A pool robot's centre brush is a plastic tube, closed and carried at each end by a journal. The same part must fit both ends, though only one is driven.

- Datum: the end face of the tube, outward positive, mm.
- Tube: PVC, 20 outside, 16 bore. It must stay dry inside.
- Bearing: 15 × 24 × 5, from 6.5 to 11.5.
- Pinion, on one end: 8 wide, from 23.5 to 31.5, with an 11.2 hexagon bore. A 15 mm washer under a 3.9 × 13 thread-forming screw holds it.
- Jammed brush: 2.9 N·m through the pinion, with about 200 N sideways at its teeth.
- Speed 112 rpm, in pool water.
- 40,000 a year.

A jam is the case to design for. The 200 N at the pinion's middle acts 16 mm outside the bearing, so the shaft sees 3,200 N·mm there, about 12 MPa. The 2.9 N·m adds some 12 MPa of shear in the hexagon. ABS carries both, and it glues well to PVC.

A 15.9 mm plug goes 12 mm into the tube and is glued. Its 600 mm² of bond sees 0.6 MPa from the torque of a jam. The 200 N, 18.5 mm from the bearing's middle, also bends the joint by up to 3,700 N·mm. Over π × 7.95² × 12 mm³ that is 1.6 MPa along the plug, or 1.7 MPa with the torque, which is still little for a glued joint. A flange as wide as the tube sets the depth. Beyond it a shoulder locates the bearing, whose seat tapers from 15.08 to 14.98 mm, a light press fit.

The end is an 11 mm hexagon, 7.8 mm long. That is 0.2 mm shorter than the pinion, so the washer clamps the pinion and not the journal.

The part is cored from both ends to thin its walls. They are 2 to 3.5 mm round the inner hollow, but still 4 to 5.5 mm round the screw hole. That end cools last and may sink, so measure the hexagon on the first mouldings. A 2 mm web stays between the inner hollow and the screw hole, and keeps the tube dry.

The part in CadQuery (millimetres):

```python
"""Brush journal. Seals the brush tube and carries a 6802 bearing.
z runs outward from the middle of the brush; the tube's end face, the brief's datum, is at z = 141."""

import math
import cadquery as cq

DRAFT = 0.6
SKIN = 2.5
PILOT = 3.0  # for thread-forming screws 3.9
GEAR_X = 164.5
GEAR_WIDTH = 8
BRUSH_TUBE = 20
BRUSH_HALF = 141
BRUSH_BEARING_X = 150
BRUSH_BEARING = (15, 24, 5)  # 6802
BRUSH_HEXAGON = 11


def turned(profile):
    """A (radius, height) profile revolved about the z axis."""
    return cq.Workplane("XZ").polyline(profile).close().revolve(360, (0, 0, 0), (0, 1, 0))


def hole(d, mouth, floor, lead=0.4, draft=0):
    """A hole with a lead-in at its mouth."""
    r, way = d / 2 - abs(floor - mouth) * math.tan(math.radians(draft)), math.copysign(lead, floor - mouth)
    return turned([(0, mouth), (d / 2 + lead, mouth), (d / 2, mouth + way), (r, floor), (0, floor)])


def pilot(mouth, floor):
    """The cored hole for a thread-forming screw."""
    return hole(PILOT + 0.1, mouth, floor, 0.3, 0.55)


def journal_end(play):
    """The hexagon on the end of the brush journal."""
    return (
        cq.Workplane("XY", origin=(0, 0, GEAR_X))
        .polygon(6, 2 * (BRUSH_HEXAGON + 2 * play) / math.sqrt(3))
        .extrude(GEAR_WIDTH - 0.2 + 2 * play, taper=DRAFT)
    )


bore, _, width = BRUSH_BEARING
plug, seat, r, floor = BRUSH_TUBE / 2 - 2.05, BRUSH_BEARING_X - width / 2, bore / 2, GEAR_X - 5.5
journal = (
    turned([
        (5.6, BRUSH_HALF - 12),
        (plug - 0.7, BRUSH_HALF - 12),
        (plug - 0.12, BRUSH_HALF - 11.4),
        (plug, BRUSH_HALF),
        (BRUSH_TUBE / 2, BRUSH_HALF),
        (BRUSH_TUBE / 2, BRUSH_HALF + SKIN),
        (r + 1, BRUSH_HALF + SKIN),
        (r + 0.9, seat),
        (r + 0.04, seat),
        (r - 0.01, seat + width),
        (r - 0.2, seat + width + 0.5),
        (6.7, GEAR_X),
        (0, GEAR_X),
        (0, floor - 2),
        (3.6, floor - 2),
        (4.6, seat + width),
        (5.45, BRUSH_HALF),
    ])
    .union(journal_end(0))
    .cut(pilot(GEAR_X + GEAR_WIDTH - 0.2, floor))
)

result = journal
```
